Inside a plush puppy's large head, a light, stiff front half must carry the face and grip the neck; 200,000 a year. Heights run along the neck's axis from the collar. The neck has a groove 30 mm across from 10.35 to 13.3 mm, under a 35 mm flange, with a 3 mm wide key on either side. The plush skin inside measures 90 mm across, 45 mm ahead of the axis and 94 mm in height. A stuffed muzzle, 53 by 38.5 mm, is glued on in a plane 31 mm ahead, centred near 32 mm. Eye washers of 12 mm, each with a small peg 7.4 mm above its middle, sit behind the cloth 22 mm to either side at 57 mm. The back half meets it on the axis, with sockets 3.8 mm across and 1.3 mm deep; three 2.3 mm tapping screws come through them at 14.9 mm (22 mm to each side) and at 86 mm. A 110 N push on the back of the head, at 56 mm, must not pull it off.

The push acts about 44 mm above the groove, so it levers some 150 N onto the neck's flange. The floor therefore matters more than the face. It is 2.5 mm thick round a 30.3 mm hole, overlaps the flange by about 2.3 mm and is notched for the keys. Further out it thins to 1.8 mm, and three ribs tie it to the front wall. A web and two spreading gussets brace the upper screw post.

Elsewhere weight rules. The ABS wall is 1.1 mm, and 1.5 mm at the crown. A rounded window in each side saves nearly 2 g.

The front is sunk to a flat seat for the muzzle's hem. The eye holes are 15.5 mm across and set 1.3 mm above the stems, so that washer and peg both pass.

Three posts with 3.7 mm spigots locate the back half and take the screws. With the joint on the neck's axis, the half core draws straight forward from its mould.

CAD program (build123d, mm):

```python
"""Front head core. The screws go in from the back."""

import math
from bisect import bisect
from itertools import accumulate
from build123d import *

NECK_R = 21.5
X = Vector(1, 0, 0)
Y = Vector(0, 1, 0)
FAR = 150
CLOTH = 1
HEAD = [(3.2, 23, 23, 23), (7, 30, 28, 32), (14, 37, 34, 40), (26, 43, 40, 46), (42, 46, 43, 46), (56, 46, 43, 42),
        (70, 43, 40, 36), (81, 37, 33, 29), (89, 28, 24, 20), (94, 16, 14, 11), (95.5, 5, 5, 3)]
HEAD_FULL = 2.2
EYE_X, EYE_FRONT, EYE_HIGH, EYE_SPLAY, EYE_RISE = 22, 35.3, 56.7, 24, 20  # the middle of an eye's seat, and where it looks
EYE_D = 22
MUZZLE_HIGH, MUZZLE_FOOT = 32, 31  # its middle over the collar, and its hem ahead of the neck's axis
MUZZLE = [(MUZZLE_FOOT - 4, 26.5, 19, 19.5), (45, 26.5, 19, 19.5), (51, 24.5, 17, 18), (55, 19, 13, 15), (57.5, 11, 7, 9), (58.5, 3, 0, 4)]
MUZZLE_FULL = 2.3
DRAFT = 0.75
PLAY = 0.1
RUN = 0.2
SCREW_PILOT = 1.8
SCREW_CLEAR = 2.5
BOSS_D, WELL_D, WELL_BOSS_D, WELL_FLOOR, SPIGOT_D, SPIGOT_L = 4.8, 4.8, 7.2, 3, 3.7, 1.2
SHELL_SCREW_L = 10
RIB, LEAD = 1.1, 0.4  # ribs, and the lead-in of pegs and bores
SHELL_OUT = CLOTH + PLAY
CORE_WALL, CORE_CAP = {1: 1.1, -1: 1.2}, 1.5  # of the face and of the back; the core is thicker at its top, where it is knocked
SHELL_NECK = [(NECK_R - SHELL_OUT, 3.4), (17.9, 5.4), (17.9, 10.2), (15, 10.35), (15, 13.3), (17.5, 13.45), (17.5, 14.85), (13, 15.05)]
CORE_FLOOR, CORE_HOLE, NECK_KEY = 10.5, 30.3, 3
FLOOR_T, FLOOR_RIM, FLOOR_FLAT, KEELS_X, KEEL_ANGLE = 2.5, 1.8, 21, (-10, 0, 10), 30  # the floor thins outward from that radius, and ribs tie it to the wall
GUSSET_ANGLE = 25  # at which the gussets spread from the upper screw's post to the wall
EAR_WINDOW, EYE_WINDOW = (52, 48, 18.5), (1.3, 15.5)  # its middle, its height and its depth in each half; how far over the stem it lies, and its diameter
CORE_SCREWS = [(-22, 14.9), (22, 14.9), (0, 86)]


def oval_point(turn, power):
    """A point on the unit half oval: power 2 is an ellipse, 4 nearly square."""
    return math.copysign(abs(math.cos(turn)) ** (2 / power), math.cos(turn)), round(math.sin(turn), 12) ** (2 / power)


def section(x, y0, y1, z0, z1, n, mid, slope, side):
    """The outline across X at x: y0 to y1 wide at height mid, z0 to z1 high. Both halves lean in from mid by slope, the draft."""
    y, half, edges = (y0 + y1) / 2, (y1 - y0) / 2, []
    for high in (z1 - mid, z0 - mid):
        lean = min(slope * abs(high), 0.6 * half)
        fine = [Vector(x, y + (half - lean * r) * c, mid + high * r) for c, r in (oval_point(k * math.pi / 400, n) for k in range(401))]
        run = [0, *accumulate((b - a).length for a, b in zip(fine, fine[1:]))]
        spots = [(bisect(run, s := run[-1] * k / 12) - 1, s) for k in range(1, 12)]
        points = [fine[0], *(fine[i] + (fine[i + 1] - fine[i]) * ((s - run[i]) / (run[i + 1] - run[i])) for i, s in spots), fine[-1]]
        ways = [Vector(0, -lean, way * high).normalized() * (run[-1] / 12) for way in (1, -1)]
        edges.append(Edge.make_spline(points, ways, parameters=list(range(13)), scale=False))
    return Wire([edges[side < 0], Edge.make_line((x, y0, mid), (x, y1, mid))] if side else edges)


def even(rows, count=24):
    """Rows at even steps, on curves that pass through the given ones and never overshoot them."""
    steps = [math.hypot(b[0] - a[0], max(abs(v - u) for u, v in zip(a[1:5], b[1:5]))) for a, b in zip(rows, rows[1:])]
    rates = [[(v - u) / h for u, v in zip(a, b)] for a, b, h in zip(rows, rows[1:], steps)]
    slopes = [rates[0], *([2 * p * q / (p + q) if p * q > 0 else 0 for p, q in zip(a, b)] for a, b in zip(rates, rates[1:])), rates[-1]]
    out = []
    for i in range(count):
        s, k = i * sum(steps) / (count - 1), 0
        while k < len(steps) - 1 and s > steps[k]:
            s, k = s - steps[k], k + 1
        t, h = s / steps[k], steps[k]
        out.append([(1 + 2 * t) * (1 - t) ** 2 * a + t * (1 - t) ** 2 * h * p + t * t * (3 - 2 * t) * b + t * t * (t - 1) * h * q for a, b, p, q in zip(rows[k], rows[k + 1], slopes[k], slopes[k + 1])])
    return out


def sunk(rows, wall):
    """The rows of the surface that lies wall under the given one."""
    out = []
    for k, row in enumerate(rows):
        a, b = rows[max(k - 1, 0)], rows[min(k + 1, len(rows) - 1)]
        grows = [way * (b[i] - a[i]) / (b[0] - a[0]) for i, way in zip(range(1, 5), (-1, 1, -1, 1))]
        mean = sum(grows) / 4
        along = wall * (1 if k == 0 else -1 if k == len(rows) - 1 else mean / math.hypot(1, mean))
        out.append([row[0] + along, *(v + way * (g * along - wall * math.hypot(1, g)) for v, g, way in zip(row[1:5], grows, (-1, 1, -1, 1))), *row[5:]])
    return out


def body(rows, at, wall=0.0, side=0, past=0.0, draft=1.0):
    """A smooth solid along at's X through rows (x, y0, y1, z0, z1, fullness, mid), wall under their surface.
    side: 1 or -1 gives only the half above or below mid, which reaches past beyond it."""
    rows = [(*r[:6], r[6] - side * past) for r in sunk(even(rows), wall)]
    near = [(rows[max(k - 1, 0)], rows[min(k + 1, len(rows) - 1)]) for k in range(len(rows))]
    steep = [min(math.hypot(1, max(abs(b[1] - a[1]), abs(b[2] - a[2])) / (b[0] - a[0])), 4) for a, b in near]
    return Solid.make_loft([at * section(*r, math.tan(math.radians(draft)) * s, side) for r, s in zip(rows, steep)])


def rod(plane, d, start, end, draft=0.0):
    """A round solid along the plane's normal, d across at start; it narrows by draft toward end."""
    at = Plane(plane.origin + plane.z_dir * start, plane.x_dir, plane.z_dir * math.copysign(1, end - start))
    length = abs(end - start)
    return Solid.make_cone(d / 2, d / 2 - length * math.tan(math.radians(draft)), length, at) if draft else Solid.make_cylinder(d / 2, length, at)


def block(xs, ys, zs):
    """A box between two values on each axis."""
    return Solid.make_box(*(abs(b - a) for a, b in (xs, ys, zs)), Plane((min(xs), min(ys), min(zs))))


def about(middle, size):
    return middle - size / 2, middle + size / 2


def turned(profile):
    """A solid of revolution about z through (radius, z) points, shut at both ends."""
    return Solid.revolve(Face(Wire.make_polygon([(r, 0, z) for r, z in [(0, profile[0][1]), *profile, (0, profile[-1][1])]])), 360, Axis.Z)


def peg(plane, d, start, end, lead=LEAD, draft=0.0):
    """A rod whose end is chamfered."""
    at, length = Plane(plane.origin + plane.z_dir * start, plane.x_dir, plane.z_dir * math.copysign(1, end - start)), abs(end - start)
    tip = d / 2 - (length - lead) * math.tan(math.radians(draft))
    return at.location * turned([(d / 2, 0), (tip, length - lead), (tip - lead, length)])


def bore(plane, d, start, end, lead=LEAD, draft=0.0):
    """The room of a hole whose mouth, at start, is chamfered."""
    at, length = Plane(plane.origin + plane.z_dir * start, plane.x_dir, plane.z_dir * math.copysign(1, end - start)), abs(end - start)
    return at.location * turned([(d / 2 + lead, 0), (d / 2, lead), (d / 2 - (length - lead) * math.tan(math.radians(draft)), length)])


def eye_seat(side):
    """The plane on which the left (1) or right (-1) eye lies, in the neck's frame."""
    splay, rise = math.radians(EYE_SPLAY), math.radians(EYE_RISE)
    look = Vector(side * math.sin(splay), -math.cos(splay) * math.cos(rise), math.cos(splay) * math.sin(rise))
    return Plane((side * EYE_X, -EYE_FRONT, EYE_HIGH), Vector(0, math.sin(rise), math.cos(rise)).cross(look), look)


def eye_holes(depth, holes):
    """Holes (how far over the stem, diameter) for each eye, in a layer that lies depth under its seat."""
    return [rod(Plane(eye_seat(s).from_local_coords((0, up, -depth)), z_dir=-Y), d, -FAR, FAR) for s in (1, -1) for up, d in holes]


def head(side, wall, past=0.0):
    """The front (1) or back (-1) half of the head, wall under the fur's surface."""
    half = body([(h, -w, w, -back, front, HEAD_FULL, 0) for h, w, back, front in HEAD], Plane((0, 0, 0), (0, 0, 1), (0, -1, 0)), wall, side, past)
    return half.cut(*(rod(eye_seat(s), 3 * EYE_D, -wall, EYE_D) for s in (1, -1))) if side > 0 else half


MUZZLE_AXIS = Plane((0, 0, MUZZLE_HIGH), (0, -1, 0), (0, 0, 1))


def muzzle_plug(grow, start, draft=0.0):
    """The muzzle's outline, grown all round and carried forward from start."""
    _, w, below, above = MUZZLE[0]
    ends = [(start, grow), (start + FAR / 2, grow + FAR / 2 * math.tan(math.radians(draft)))]
    return Solid.make_loft([MUZZLE_AXIS * section(x, -w - g, w + g, -below - g, above + g, MUZZLE_FULL, (above - below) / 2, 0, 0) for x, g in ends], True)


def wells(planes, sunk_heads, grow=0.0):
    """The sunk ways to the screws' heads, or the coring of the posts that take their tips."""
    d, floor = (WELL_D, WELL_FLOOR) if sunk_heads else (BOSS_D - 2 * RIB, SHELL_SCREW_L)
    return [rod(plane, d + 2 * grow, floor - grow, FAR / 3, -0.6) for plane in planes]


def screw_posts(planes, sunk_heads):
    return [rod(plane, WELL_BOSS_D if sunk_heads else BOSS_D, 0, FAR / 3, -0.6) for plane in planes]


def screw_holes(planes, sunk_heads):
    if sunk_heads:
        return [*wells(planes, True), *(rod(p, SCREW_CLEAR, 0, WELL_FLOOR) for p in planes), *(bore(p, SPIGOT_D + PLAY, 0, SPIGOT_L + PLAY) for p in planes)]
    return [*(rod(plane, SCREW_PILOT + PLAY, -SPIGOT_L, SHELL_SCREW_L, 0.55) for plane in planes), *wells(planes, False)]


def core_screws(side):
    return [Plane((x, 0, h), (1, 0, 0), (0, -side, 0)) for x, h in CORE_SCREWS]


def core_body(side, wall, past=0.0):
    """The head core's front (1) or back (-1) half, wall under its surface: it stands on a flat floor and is sunk for the muzzle's hem."""
    share, edge = wall / CORE_WALL[side], HEAD[2][1]
    tilt = Location((0, 0, CORE_FLOOR), (-side * DRAFT, 0, 0))
    below = turned([(FAR, -FAR), (FAR, share * FLOOR_T + (1 - share) * (FLOOR_T - FLOOR_RIM) * (FAR - FLOOR_FLAT) / (edge - FLOOR_FLAT)), (FLOOR_FLAT, share * FLOOR_T)])
    half = head(side, SHELL_OUT + wall, past) - tilt * below
    return half - muzzle_plug(PLAY + wall, MUZZLE_FOOT - wall, DRAFT) if side > 0 else half


def neck_hole():
    return [rod(Plane.XY, CORE_HOLE, 0, CORE_FLOOR + 2 * FLOOR_T), block(about(0, CORE_HOLE + 4), about(0, NECK_KEY + RUN), (0, CORE_FLOOR + 2 * FLOOR_T))]


def brace(side, start, end):
    """A rib along y between two sections (y, x from and to, z from and to)."""
    return Solid.make_loft([Wire.make_polygon([(xs[i], -side * y, zs[k]) for i, k in ((0, 0), (1, 0), (1, 1), (0, 1))]) for y, xs, zs in (start, end)], True)


def core_braces(side):
    """Against a pull on the head: keels on the floor outside the neck's flange, and two gussets and a web on the upper screw's post."""
    reach, post = FAR / 3, CORE_SCREWS[-1][1]
    rise = lambda angle: reach * math.tan(math.radians(angle))
    thick, top = RIB + rise(2 * DRAFT), CORE_FLOOR + 2 * FLOOR_T
    starts = [(x, math.sqrt((SHELL_NECK[-2][0] + 0.6) ** 2 - max(abs(x) - RIB, 0) ** 2)) for x in KEELS_X]
    return [*(brace(side, (y, about(x, RIB), (CORE_FLOOR, top)), (y + reach, about(x, thick), (CORE_FLOOR, top + rise(KEEL_ANGLE)))) for x, y in starts),
            brace(side, (0, about(0, BOSS_D - RIB), about(post, RIB)), (reach, about(0, BOSS_D + 2 * rise(GUSSET_ANGLE)), about(post, thick))),
            brace(side, (0, about(0, RIB), (post, FAR)), (reach, about(0, thick), (post, FAR)))]


def core_windows(side):
    """One under each ear, where the long pile covers it; the face has one for each eye's washer."""
    middle, high, deep = EAR_WINDOW
    notch = Face(Wire.make_polygon([(-FAR, -side * y, middle + z / 2) for y, z in ((-1, -high), (deep, 2 - high), (deep, high - 2), (-1, high))]))
    notch = notch.fillet_2d(0.8 * deep, notch.vertices().sort_by(Axis((0, 0, 0), Y * side))[:2])
    return [Solid.extrude(notch, X * 2 * FAR), *(eye_holes(SHELL_OUT + CORE_WALL[1] / 2, [EYE_WINDOW]) if side > 0 else [])]


side = 1

with BuildPart() as posts:
    add(screw_posts(core_screws(side), side < 0))
    add(core_braces(side))
    add(core_body(side, CORE_WALL[side] / 2, 0.2), mode=Mode.INTERSECT)
with BuildPart() as core:
    add(core_body(side, 0))
    add(core_body(side, CORE_WALL[side], 0.2) - rod(Plane.XY, FAR, HEAD[-1][0] - SHELL_OUT - CORE_CAP, FAR), mode=Mode.SUBTRACT)
    add(posts.part)
    add([*neck_hole(), *core_windows(side)], mode=Mode.SUBTRACT)
    if side > 0:
        add([peg(plane, SPIGOT_D, 0, -SPIGOT_L, 0.3, 2) for plane in core_screws(side)])
    add(screw_holes(core_screws(side), side < 0), mode=Mode.SUBTRACT)

result = core.part
```
